A satellite and compass puck must stand high and well forward of a quadcopter's roof, away from the power leads. This part carries it. The datum is the centre of a flat seat on the roof; forward is toward the nose.

- Roof seat: a recess 26.6 mm wide and 24.6 mm long. Its flat ends about 9.6 mm ahead of the datum; from there the roof falls away, and 12 mm ahead it is 0.4 mm lower. Two M3 screws come from below, 6 mm either side and 3 mm behind the datum. A 9 mm hole for the lead lies 3 mm ahead.
- Puck: 71 mm across, 49 g, its flat underside 60 mm up and its centre 64 mm forward. It has two M3 threads, 13 mm either side and 4 mm ahead of its centre.
- The lead leaves the puck about 14 mm behind its centre. Its plug, a 4-way JST GH of about 7 × 4 mm, must pass through the part.
- Load: the puck at 10 g, about 5 N.
- Sun and rain; the part must not disturb the compass; the roof joint must stay dry.
- 150 a year.

No magnetic metal, full sun and a leaning hollow shape at 150 a year lead to printed ASA.

The strut is one leaning, tapering beam. From a 26 × 24 mm foot it narrows to about 16 × 22 mm, then runs forward to a 40 mm disc, 3 mm thick, under the puck. Strength isn't the issue. The critical place is the foot, where 5 N acts 54.4 mm ahead of the end of the roof's flat and the screws hold 12.6 mm behind it: 5 × 54.4 / 12.6 = 22 N on two M3 screws. Melted-in inserts take this easily.

A channel runs inside the beam from the roof's hole to the puck. It is 8 mm square in level section, but it leans, so across its run it is 8 × 6.3 mm. The plug passes through it with its broad side across the beam, and no lead hangs in the wind. Two clearance holes in the disc take the puck's screws from below. These screws are brass, M3 × 8: they sit 14 mm from the puck's centre, where steel ones would disturb the compass. A groove round the underside of the foot holds a foam ring, which seals the screws and the lead's hole together. The ring stands 0.5 mm proud, so it still closes the 0.2 mm by which the roof falls away under its front. The foot rises straight for its first 2 mm and tapers only above that. If it tapered from its very underside, the rim behind the groove would thin from 1 mm to 0.2 mm at its root, too little to print.

CAD program (CadQuery, mm):

```python
"""Puck strut."""

import cadquery as cq

M3_CLEAR = 3.4
INSERT_DEPTH = 5.5
GASKET_W = 2
GASKET_DEPTH = 1
GASKET_RIM = 1
GASKET_ROOM = 0.2
STRUT_Z, STRUT_Y = 223, -87
STRUT = [(0, 26, 24, 0), (2, 26, 24, 0), (10, 16, 22, -7), (57, 16, 24, -46)]  # height, width, length, centre; the foot rises straight past the gasket's groove
STRUT_SCREW, STRUT_BORE_Y, STRUT_BORE = (6, 3), -3, 8  # the lead's way passes a 4-way JST GH plug
PUCK_Y = -151
PUCK_Z = 283
PUCK_SCREW, PUCK_SEAT_D, PUCK_SEAT_T = (13, -4), 40, 3  # its screws are brass, for the compass


def both(x, y):
    return [(x, y), (-x, y)]


def rounded(width, length, r):
    return cq.Sketch().rect(width, length).vertices().fillet(r)


STRUT_FOOT = (*STRUT[0][1:3], 1.5)


def gasket_ring(foot, depth, room=0):
    """A ring just inside the edge of a foot, round its screws and its lead."""
    width, length, r = foot
    outer, inner = [
        cq.Workplane("XY")
        .placeSketch(rounded(width - 2 * inset, length - 2 * inset, max(r, 4.5) - inset))
        .extrude(depth)
        for inset in (GASKET_RIM + GASKET_ROOM - room, GASKET_RIM + GASKET_ROOM + GASKET_W + room)
    ]
    return outer.cut(inner)


STRUT_TOP = PUCK_Z - STRUT_Z
STRUT_EXIT = STRUT[-1][3] - 4  # where the lead's way comes out under the puck

groove = gasket_ring(STRUT_FOOT, GASKET_DEPTH, GASKET_ROOM)
strut = (
    cq.Workplane("XY")
    .placeSketch(*[rounded(width, length, 1.5).moved(cq.Location((0, y, z))) for z, width, length, y in STRUT])
    .loft(ruled=True)
)
seat = (
    cq.Workplane("XY", origin=(0, PUCK_Y - STRUT_Y, STRUT_TOP))
    .circle(PUCK_SEAT_D / 2)
    .extrude(-PUCK_SEAT_T)
)
neck = (
    cq.Workplane("XY", origin=(0, STRUT[-1][3], STRUT_TOP))
    .placeSketch(rounded(*STRUT[-1][1:3], 1.5))
    .extrude(-PUCK_SEAT_T)
)
bore = (  # the lead's way
    cq.Workplane("XY")
    .placeSketch(
        *[
            rounded(STRUT_BORE, STRUT_BORE, 2).moved(cq.Location((0, y, z)))
            for z, y in ((0, STRUT_BORE_Y), (STRUT_TOP, STRUT_EXIT))
        ]
    )
    .loft(ruled=True)
)
inserts = cq.Workplane("XY").pushPoints(both(*STRUT_SCREW)).circle(2).extrude(INSERT_DEPTH + 0.5)
puck_screws = (
    cq.Workplane("XY", origin=(0, PUCK_Y - STRUT_Y, STRUT_TOP))
    .pushPoints(both(*PUCK_SCREW))
    .circle(M3_CLEAR / 2)
    .extrude(-PUCK_SEAT_T)
)
strut = strut.union(seat.union(neck)).cut(bore).cut(groove).cut(inserts).cut(puck_screws)

result = strut
```
